Rear end of a servo motor: it holds the floating bearing and a small generator stator, and carries the terminal box. Distances run rearward from the housing's face.

- Housing: bore 105 mm, 115 mm square; a 102.5 x 1.5 mm O-ring seals the joint.
- Bearing 40 x 12 mm from 1, free to slide, with a 105 N spring in 2 mm behind it; radial load 122 N. A 24 mm hub passes through.
- Generator stator: 71.94 mm across, 28 to 38, clamped by 9 mm washers (M3) on a 78 mm circle, and clocked by a 3 mm dowel 36.5 mm below the axis.
- Tie rods: four M5 on a 130 mm circle, tips at 54. Encoder adapter at 67, its 107.2 mm centring lip reaching in to 64.3, with M5 screws on the same lines reaching in to about 59, and M4 at 31 mm to each side, 49 below.
- Box on top: M4 at 19.5 and 47.5, ±24 mm across; M4 earth pillar at 30.5, -24; leads rise at 26.5.
- Lead grommet: 32 x 14 mm hole, 4 mm wall, 36.5 above the axis.
- Access plug: M10 x 1 with a 14 mm head, sunk 2 mm into the side wall on the earth pillar's side, at 16, 10 below the axis.

IP64; 6,000 yearly.

So many seats and openings on one piece call for a die casting in A380, with a slide on each side. Fits and threads are machined.

The tie rods and the adapter's screws share the same four lines, so each corner has one hollow column. The rod passes up to 46 mm and screws into the thread behind; the adapter's screw enters that thread from the rear. The rod gets 8 mm of thread. Sealant on that thread keeps out water, since the column is open from end to end.

A 4 mm web carries the bearing's boss. Its seat is 40.02 mm, so the ring can slide, and ends at 15 mm, which leaves the spring its 2 mm.

Four posts on the diagonals hold the generator's stator in a 72 mm seat, ribbed to the boss and the columns. Round each M3 thread the post is cut 0.5 mm lower than its outer heel. The washer then bridges from heel to stator, and presses on the stator.

Outer walls thin from 5 mm at the web to 3.7 mm at the rear, for draft, with pads inside under the box's screws and the earth pillar.

The part in FreeCAD (millimetres):

```python
"""Rear shield. z runs rearward from the housing's face, on the shaft's axis, and y points up.
Names that end in _X are stations behind the motor's front flange; the housing's face is at REAR_X."""

import math
import FreeCAD as App
import Part
from FreeCAD import Vector

STOCK, CHAMFER, POINT_ANGLE = 0.5, 0.5, 140
DRAFT = 1.5
CAST_R = 1
PITCH = {2.5: 0.45, 3: 0.5, 4: 0.7, 5: 0.8, 6: 1, 8: 1.25, 10: 1, 16: 1.5, 20: 1.5, 25: 1.5}
CLEARANCE = {2.5: 2.9, 3: 3.4, 4: 4.5, 5: 5.5, 8: 9}
GLUE_GAP = 0.03
SLIP_FIT = 0.04
BODY, CORNER_D, CORNER_R = 115, 146, 12
ROD_CIRCLE = 130
ROD_SEAT = 46
HOUSING_X, HOUSING_L = 45, 163
REAR_X, REAR_L = HOUSING_X + HOUSING_L, 67
REGISTER_L = 7
GROOVE_W = 2
GROOVE_DEPTH = 1.15
GROOVE_AT = 2.5
ROOM_FLATS = 84
REAR_BEARING, REAR_BEARING_X = (17, 40, 12, 24.4), REAR_X + 1  # 6203
WAVE_GAP = 2
STATOR_D = 105
SHEET_T = 0.5
DOWEL_FIT = 0.03
SIDE_PLUG_X, SIDE_PLUG_UP, SIDE_PLUG_D, SIDE_PLUG_H, SIDE_PLUG_M, SIDE_PLUG_BORE = 224, -10, 14, 2, 10, 15
REAR_WALL, REAR_WEB, REAR_BOSS_D, REAR_BOSS_L, LIP_HOLE_D = 5, 4, 48, 18.5, 27
REAR_DRAFT, COLUMN_D, POST_W, POST_IN, POST_OUT, RIB_T = 1.2, 10, 7, 34, 44, 3
WINDOW_W, WINDOW_H, WINDOW_R, WINDOW_UP, REGISTER_BORE, PAD_T = 32, 14, 6, 36.5, 96, 7
TRAY_SCREWS, TRAY_BOSS_D, TRAY_THREAD, TRAY_CORED = [(side * 31, -49) for side in (1, -1)], 10.6, 10, 35
TACHO_SHEETS, TACHO_X, TACHO_SEAT_D = 20, 236, 72
TACHO = dict(outside=TACHO_SEAT_D - 0.06, bore=42, mouth=1.6, tip=0.8, wedge=0.2, tooth=3.8, root=29.5, corner=1.5,
             length=TACHO_SHEETS * SHEET_T, liner=GLUE_GAP, neck=0.8, tier=2.3, tape=0, leg=27.5, head=33)
TACHO_DOWEL = (3, 16)
TACHO_DOWEL_AT = (0, -36.5)
CLAW_X = TACHO_X + TACHO["length"]
CLAW_CIRCLE = 78
HEEL_R, CLAW_RELIEF = 41.3, 0.5
PILLAR_TAPPED = 7
BOX_X = 246.5
BOX_SCREWS = [(u, v) for u in (-19, 9) for v in (-24, 24)]
OPENING, OPENING_AT = (18, 36), -12
EARTH_AT = (-8, -24)
BOX_HOLES = [*BOX_SCREWS, EARTH_AT]

ORIGIN, Z_AXIS = Vector(0, 0, 0), Vector(0, 0, 1)


def tan(degrees):
    return math.tan(math.radians(degrees))


def polar(r, degrees):
    return r * math.cos(math.radians(degrees)), r * math.sin(math.radians(degrees))


def corners(circle):
    """Four places on the diagonals, the upper two first."""
    return [polar(circle / 2, 45 + 90 * k) for k in range(4)]


def on_diagonals(shape, r):
    """Four copies of a shape, moved out by r and turned onto the diagonals."""
    return [shape.translated(Vector(r, 0, 0)).rotated(ORIGIN, Z_AXIS, 45 + 90 * k) for k in range(4)]


def line(a, b):
    return Part.LineSegment(a, b).toShape()


def arc(a, b, c):
    return Part.Arc(a, b, c).toShape()


def turned(*points):
    """Solid of revolution about z, from a half section of (radius, z) points."""
    outline = [Vector(r, 0, z) for r, z in points]
    return Part.Face(Part.makePolygon(outline + outline[:1])).revolve(ORIGIN, Z_AXIS, 360)


def rectangle(length, width, r=0):
    """Outline of a rectangle about the origin, with corners of radius r."""
    x, y = length / 2, width / 2
    if r == 0:
        return Part.makePolygon([Vector(-x, -y), Vector(x, -y), Vector(x, y), Vector(-x, y), Vector(-x, -y)])
    k = r * (1 - math.sqrt(0.5))
    p = [Vector(*at) for at in (
        (r - x, -y), (x - r, -y), (x - k, k - y),
        (x, r - y), (x, y - r), (x - k, y - k),
        (x - r, y), (r - x, y), (k - x, y - k),
        (-x, y - r), (-x, r - y), (k - x, k - y))]
    edges = []
    for i in range(0, 12, 3):
        edges += [line(p[i], p[i + 1]), arc(p[i + 1], p[i + 2], p[(i + 3) % 12])]
    return Part.Wire(edges)


def drafted_block(length, width, r, height, draft):
    """Block that starts at z = 0 and narrows toward z = height."""
    inset = abs(height) * tan(draft)
    end = rectangle(length - 2 * inset, width - 2 * inset, r - inset if r else 0)
    return Part.makeLoft([rectangle(length, width, r), end.translated(Vector(0, 0, height))], True, True)


def slot(length, width):
    """Slot along x about the origin, with length between the centres of its ends."""
    x, r = length / 2, width / 2
    return Part.Face(Part.Wire([
        line(Vector(-x, -r), Vector(x, -r)),
        arc(Vector(x, -r), Vector(x + r, 0), Vector(x, r)),
        line(Vector(x, r), Vector(-x, r)),
        arc(Vector(-x, r), Vector(-x - r, 0), Vector(-x, -r))]))


def tap_hole(d, depth):
    """Cutter for a blind thread that enters at the origin and runs to -z, drilled three pitches deeper."""
    core, drilled = (d - PITCH[d]) / 2, depth + 3 * PITCH[d]
    return turned((0, 0), (d / 2, 0), (d / 2, -depth), (core, -depth), (core, -drilled), (0, -drilled - core / tan(POINT_ANGLE / 2)))


def dowel_hole(d, depth):
    """Cutter for a blind reamed hole that enters at the origin and runs to -z."""
    reamed, drilled, floor = (d - DOWEL_FIT) / 2, (d - 0.2) / 2, depth + 1
    return turned((0, 0), (reamed, 0), (reamed, -depth), (drilled, -depth), (drilled, -floor), (0, -floor - drilled / tan(POINT_ANGLE / 2)))


def core_pins(places, d, root, tip, draft):
    """Pins of a die, d across at z = tip, that grow toward z = root."""
    length = abs(tip - root)
    return [Part.makeCone(d / 2 + length * tan(draft), d / 2, length, Vector(*at, root), Vector(0, 0, tip - root)) for at in places]


def inside_corners(part):
    """The edges at which walls rise from the front face, the register's floor and the web."""
    found = []
    for edge in part.Edges:
        z = edge.CenterOfMass.z
        # on the front face only the register's circle is longer than the body is wide
        if abs(z) < 0.001 or abs(z - REAR_WEB) < 0.001 or (abs(z + STOCK) < 0.001 and edge.Length > BODY):
            found.append(edge)
    return found


def body_outline(inset=0.0):
    half, big, r = BODY / 2 - inset, CORNER_D / 2 - inset, CORNER_R - inset
    # centre of the rounding between the right side and the corner's arc
    x = BODY / 2 - CORNER_R
    y = math.sqrt((CORNER_D / 2 - CORNER_R) ** 2 - x ** 2)
    angle = math.degrees(math.atan2(y, x))
    dx, dy = polar(r, angle / 2)
    start, end = Vector(*polar(big, angle)), Vector(*polar(big, 90 - angle))
    quarter = [
        arc(Vector(half, y), Vector(x + dx, y + dy), start),
        arc(start, Vector(*polar(big, 45)), end),
        arc(end, Vector(y + dy, x + dx), Vector(y, half)),
        line(Vector(y, half), Vector(-y, half))]
    return Part.Wire([edge.rotated(ORIGIN, Z_AXIS, 90 * k) for k in range(4) for edge in quarter])


def register_cutter(bore, face, way):
    """All that is turned off round a register that stands on the face at z = face and points along way."""
    r = (bore - SLIP_FIT) / 2
    steps = [(BODY, 0), (r, 0), (r, GROOVE_AT), (r - GROOVE_DEPTH, GROOVE_AT), (r - GROOVE_DEPTH, GROOVE_AT + GROOVE_W), (r, GROOVE_AT + GROOVE_W),
             (r, REGISTER_L - CHAMFER), (r - CHAMFER, REGISTER_L), (ROOM_FLATS / 2, REGISTER_L), (ROOM_FLATS / 2, REGISTER_L + 1), (BODY, REGISTER_L + 1)]
    return turned(*[(x, face + way * z) for x, z in steps])


def rear_room(z):
    """The rear shield's inside at z, with a column in each corner and two bosses for the adapter."""
    grow = (z - REAR_WEB) * tan(REAR_DRAFT)
    columns = on_diagonals(slot(COLUMN_D, COLUMN_D + 2 - 2 * grow), ROD_CIRCLE / 2 + COLUMN_D / 2)
    boss = slot(COLUMN_D, TRAY_BOSS_D - 2 * grow).rotated(ORIGIN, Z_AXIS, 90)
    bosses = [boss.translated(Vector(x, y - COLUMN_D / 2, 0)) for x, y in TRAY_SCREWS]
    room = Part.Face(body_outline(REAR_WALL - grow)).cut(columns + bosses)
    return room.Faces[0].OuterWire.translated(Vector(0, 0, z))


def cable_opening():
    """The way from the rear shield up into the box."""
    opening = drafted_block(OPENING[1], OPENING[0], 4, PAD_T, 2 * DRAFT)
    place = App.Placement(Vector(0, BODY / 2, BOX_X + OPENING_AT - REAR_X), App.Rotation(Vector(1, 0, 0), 90))
    return opening.transformed(place.toMatrix())


def column_pins():
    """The columns are hollow: the tie rods pass up to ROD_SEAT, and share the thread behind it with the adapter's screws.
    The two bosses are cored from both ends, with a wall between."""
    end = REAR_L + STOCK
    front = core_pins(corners(ROD_CIRCLE), CLEARANCE[5] + 0.7, -STOCK, ROD_SEAT, 1) + core_pins([(x, y - 1.5) for x, y in TRAY_SCREWS], 5.5, -STOCK, TRAY_CORED, 1)
    return front, core_pins(corners(ROD_CIRCLE), 3.2, end, ROD_SEAT, REAR_DRAFT) + core_pins(TRAY_SCREWS, 2.3, end, REAR_L - TRAY_THREAD, 2)


TACHO_DOWEL_SEAT = Vector(*TACHO_DOWEL_AT, TACHO_X - REAR_X - STOCK)


def rear_shield_casting():
    end, seat, claws = REAR_L + STOCK, TACHO_X - REAR_X + STOCK, CLAW_X - REAR_X + STOCK
    floor = REAR_BEARING_X - REAR_X + REAR_BEARING[2] + WAVE_GAP - STOCK
    casting = Part.Face(body_outline()).extrude(Vector(0, 0, end + STOCK)).translated(Vector(0, 0, -STOCK))
    # register
    r = STATOR_D / 2 + STOCK + 0.1
    register = Part.makeCone(r, r - REGISTER_L * tan(DRAFT), REGISTER_L, Vector(0, 0, -STOCK), Vector(0, 0, -1))
    casting = casting.fuse(register).removeSplitter()
    r, depth = REGISTER_BORE / 2, REGISTER_L + STOCK
    casting = casting.cut(Part.makeCone(r, r - depth * tan(2 * DRAFT), depth, Vector(0, 0, -depth)))
    casting = casting.cut(Part.makeLoft([rear_room(REAR_WEB), rear_room(end)], True, True))
    # bearing boss
    r, height = REAR_BOSS_D / 2 + STOCK, REAR_BOSS_L - REAR_WEB
    casting = casting.fuse(Part.makeCone(r, r - height * tan(DRAFT), height, Vector(0, 0, REAR_WEB))).removeSplitter()
    casting = casting.makeFillet(CAST_R, inside_corners(casting))

    added = []
    # posts that carry the tachogenerator's stator, tied to the columns and the boss
    for inner, outer, top, width in ((POST_IN - STOCK, POST_OUT, seat, POST_W), (TACHO_SEAT_D / 2 - 1, POST_OUT + 0.2, claws, POST_W + 1.2)):
        post = drafted_block(outer - inner, width, 1.5, top - REAR_WEB, 1)
        added += on_diagonals(post.translated(Vector(0, 0, REAR_WEB)), (inner + outer) / 2)
    for inner, outer, top in ((REAR_BOSS_D / 2 - 2, POST_IN + 2, REAR_BOSS_L - 4), (POST_OUT - 3, ROD_CIRCLE / 2 - 2, seat - 4)):
        rib = drafted_block(outer - inner, RIB_T + 0.8, 0, top - REAR_WEB, 1)
        added += on_diagonals(rib.translated(Vector(0, 0, REAR_WEB)), (inner + outer) / 2)
    added += core_pins([(0, TACHO_DOWEL_AT[1] - STOCK)], POST_W, REAR_WEB, TACHO_DOWEL_SEAT.z, 1)  # post for the dowel
    # pads under the box's screws and the side plug
    pad = drafted_block(10, PAD_T - 1, 2, BOX_X + BOX_SCREWS[-1][0] + 5 - REAR_X - REAR_WEB, REAR_DRAFT)
    added += [pad.translated(Vector(v, BODY / 2 - PAD_T / 2 - 1.5, REAR_WEB)) for _, v in BOX_SCREWS[:2]]
    pad = drafted_block(PAD_T - 1, SIDE_PLUG_D + 4, 2, SIDE_PLUG_X + SIDE_PLUG_D / 2 + 2 - REAR_X - REAR_WEB, REAR_DRAFT)
    added.append(pad.translated(Vector(PAD_T / 2 + 1 - BODY / 2, SIDE_PLUG_UP, REAR_WEB)))
    casting = casting.multiFuse(added).removeSplitter()

    # cored openings
    window = drafted_block(WINDOW_W, WINDOW_H, WINDOW_R, -REAR_WEB, 2 * DRAFT)
    casting = casting.cut(window.translated(Vector(0, WINDOW_UP, REAR_WEB)))
    casting = casting.cut(cable_opening())
    for pins in column_pins():
        casting = casting.cut(pins)
    bore = REAR_BEARING[1] / 2 - 0.3
    return casting.cut(turned((0, 0), (bore, 0), (bore - floor * tan(DRAFT), floor), (LIP_HOLE_D / 2, floor), (LIP_HOLE_D / 2 - 0.2, REAR_BOSS_L), (0, REAR_BOSS_L)))


def rear_bore_steps():
    """The floating bearing's seat, (radius, z) from the front."""
    seat, floor = (REAR_BEARING[1] + 0.02) / 2, REAR_BEARING_X - REAR_X + REAR_BEARING[2] + WAVE_GAP
    return [(seat + CHAMFER, 0), (seat, CHAMFER), (seat, floor), (LIP_HOLE_D / 2 - 1, floor)]


def tacho_seat_steps():
    """The seat in the posts, (radius, z) from the rear. Each claw bridges from a heel to the stack, so that it presses on the stack."""
    top, relief, seat = CLAW_X - REAR_X, CLAW_X - REAR_X - CLAW_RELIEF, TACHO_SEAT_D / 2
    return [(POST_OUT + 1, top), (HEEL_R + CLAW_RELIEF, top), (HEEL_R, relief), (seat + CHAMFER, relief), (seat, relief - CHAMFER), (seat, TACHO_X - REAR_X), (POST_IN - 1, TACHO_X - REAR_X)]


SIDE_PLUG_SEAT = Vector(SIDE_PLUG_H - BODY / 2, SIDE_PLUG_UP, SIDE_PLUG_X - REAR_X)

shield = rear_shield_casting()
shield = shield.cut(register_cutter(STATOR_D, 0, -1))
shield = shield.cut(turned((0, 0), *rear_bore_steps(), (0, rear_bore_steps()[-1][1])))
shield = shield.cut(turned((0, REAR_L + 1), (BODY, REAR_L + 1), (BODY, REAR_L), (POST_OUT + 1, REAR_L), *tacho_seat_steps(), (0, TACHO_X - REAR_X)))

holes = [Part.makeCylinder(5 / 2, REAR_L + 2, Vector(x, y, -1)) for x, y in corners(ROD_CIRCLE)]
holes += [tap_hole(3, PILLAR_TAPPED).translated(Vector(x, y, CLAW_X - REAR_X - CLAW_RELIEF)) for x, y in corners(CLAW_CIRCLE)]
holes += [tap_hole(4, TRAY_THREAD).translated(Vector(*at, REAR_L)) for at in TRAY_SCREWS]
holes.append(dowel_hole(TACHO_DOWEL[0], TACHO_DOWEL[1] / 2).translated(TACHO_DOWEL_SEAT))
holes += [Part.makeCylinder(2, PAD_T + 2, Vector(v, BODY / 2, BOX_X + u - REAR_X), Vector(0, -1, 0)) for u, v in BOX_HOLES]
shield = shield.cut(holes)
shield = shield.cut(Part.makeCylinder(SIDE_PLUG_BORE / 2, SIDE_PLUG_H, SIDE_PLUG_SEAT, Vector(-1, 0, 0)))
shield = shield.cut(Part.makeCylinder(SIDE_PLUG_M / 2, PAD_T, SIDE_PLUG_SEAT, Vector(1, 0, 0)))

result = shield.removeSplitter()
Part.show(result)
```
